This plate bolts a servo motor to the neck of a gearbox and encloses the shaft clamp. z = 0 is the motor's face, positive towards the gearbox.

- Motor: 70 mm square; 60 mm pilot up to 3.5 mm high; four M5 screws on a 75 mm circle, on the diagonals. The clamped shaft sets the alignment, so the pilot must not force it.
- Neck: its face lies at z 18, with a 42.97 mm boss back to z 15 and four M4 threads, 7.5 mm deep, on a 52 mm circle, on the axes.
- Clamp: turns within a 20.5 mm radius, z 4 to 15. Its screw faces one flat side, at z 9.5 and 12 mm beside the axis, and needs a 4 mm hex key.
- Rubber plug for the key's opening: head 11 × 1 mm, sleeve 8.3 × 4 mm, 9 mm barb 2.2 to 2.8 mm below the head.

It passes on 16.7 Nm. Dust and splashes outside. 3,000 a year.

A square outside with holes from two directions suits milling from plate. Aluminium 6061-T6 is ample for 16.7 Nm, about 160 N at each M4 screw, and is anodised.

The recess is 60.1 mm, so the pilot enters loosely and the clamped shaft decides the alignment. It runs 14 mm deep and clears the turning clamp. The 4 mm floor that remains has a 43 mm hole to centre on the boss. M4 × 10 screws go through it from the motor side, reach 6 mm into the neck and keep their heads inside the recess.

The motor's M5 threads are blind, 10 mm deep, so they open no path for water. The square's corners are cut to a 93 mm circle.

On one side, an 8 mm hole leads the key to the clamp screw. A 12 mm counterbore, 1 mm deep, lets the plug sit flush, and a 9.4 mm groove catches its barb. A small notch reaches 0.5 mm under the plug's head, so that it can be levered out.

The part in FreeCAD (millimetres):

```python
"""Motor adapter. z = 0 on the motor face."""

from math import radians, tan
import FreeCAD as App
import Part
from FreeCAD import Vector

BODY_D = 70
ADAPTER_L = 18
CORNER_D = 93
SCREWS, DIAGONAL = 4, 45  # holes on each bolt circle; all but the adapter's screws lie on the diagonals
ADAPTER_EDGE = 0.3
MOTOR_THREAD = (5, 0.8, 10)
COUNTERSINK = 0.2
BOSS_D = 43
ADAPTER_CIRCLE, ADAPTER_HOLE, ADAPTER_FLOOR = 52, 4.5, 4
MOTOR_PILOT = 60
MOTOR_CIRCLE = 75
RECESS_D = MOTOR_PILOT + 0.1  # loose, so that the motor's shaft sets the alignment
HUB_SETBACK = 4
CLAMP_W = 11
CLAMP_OFFSET = 12
ACCESS_D = 8
ACCESS_CBORE = 12
PLUG_WALL = 1
PLUG_GROOVE_D = 9.4
PLUG_GROOVE_DEEP = 3
PLUG_GROOVE_W = 2
NOTCH_D, NOTCH_DEEP, NOTCH_OFFSET = 5, 2, 7.5
ACCESS_Z = HUB_SETBACK + CLAMP_W / 2


def drill_depth(thread):
    return thread[2] + 3 * thread[1]


def tapped_hole(thread):
    """A blind, countersunk, tapped hole with a 140 degree drill point, up from z = 0."""
    d, pitch, depth = thread
    drill_r, drilled = (d - pitch) / 2, drill_depth(thread)
    profile = Part.makePolygon([
        Vector(0, 0, 0),
        Vector(d / 2 + COUNTERSINK, 0, 0),
        Vector(d / 2, 0, COUNTERSINK),
        Vector(d / 2, 0, depth),
        Vector(drill_r, 0, depth),
        Vector(drill_r, 0, drilled),
        Vector(0, 0, drilled + drill_r * tan(radians(20))),
        Vector(0, 0, 0),
    ])
    return Part.Face(profile).revolve(Vector(0, 0, 0), Vector(0, 0, 1), 360)


def bolt_circle(shape, diameter, start):
    """Copies of a shape on a bolt circle, the first at the start angle."""
    first = shape.translated(Vector(diameter / 2, 0, 0))
    return [
        first.rotated(Vector(0, 0, 0), Vector(0, 0, 1), start + i * 360 / SCREWS)
        for i in range(SCREWS)
    ]


def side_hole(diameter, depth, x, y=BODY_D / 2):
    """A cylinder at the height of the clamp screw, from y towards the axis."""
    return Part.makeCylinder(diameter / 2, depth, Vector(x, y, ACCESS_Z), Vector(0, -1, 0))


adapter = Part.makeBox(BODY_D, BODY_D, ADAPTER_L, Vector(-BODY_D / 2, -BODY_D / 2, 0))
adapter = adapter.common(Part.makeCylinder(CORNER_D / 2, ADAPTER_L))
adapter = adapter.cut(Part.makeCylinder(RECESS_D / 2, ADAPTER_L - ADAPTER_FLOOR))
adapter = adapter.cut(Part.makeCylinder(BOSS_D / 2, ADAPTER_L))
end_edges = [
    e for e in adapter.Edges
    if e.BoundBox.ZMax < 0.01 or e.BoundBox.ZMin > ADAPTER_L - 0.01
]
adapter = adapter.makeChamfer(ADAPTER_EDGE, end_edges)

screw_hole = Part.makeCylinder(ADAPTER_HOLE / 2, ADAPTER_L)
for hole in bolt_circle(screw_hole, ADAPTER_CIRCLE, 0):
    adapter = adapter.cut(hole)

motor_hole = tapped_hole(MOTOR_THREAD)
for hole in bolt_circle(motor_hole, MOTOR_CIRCLE, DIAGONAL):
    adapter = adapter.cut(hole)

# hole for the hex key
adapter = adapter.cut(side_hole(ACCESS_D, BODY_D / 2, CLAMP_OFFSET))
adapter = adapter.cut(side_hole(ACCESS_CBORE, PLUG_WALL, CLAMP_OFFSET))
groove = side_hole(PLUG_GROOVE_D, PLUG_GROOVE_W, CLAMP_OFFSET, BODY_D / 2 - PLUG_GROOVE_DEEP)
adapter = adapter.cut(groove)

# notch to lever the plug out
adapter = adapter.cut(side_hole(NOTCH_D, NOTCH_DEEP, CLAMP_OFFSET - NOTCH_OFFSET))

result = adapter.removeSplitter()
Part.show(result)
```
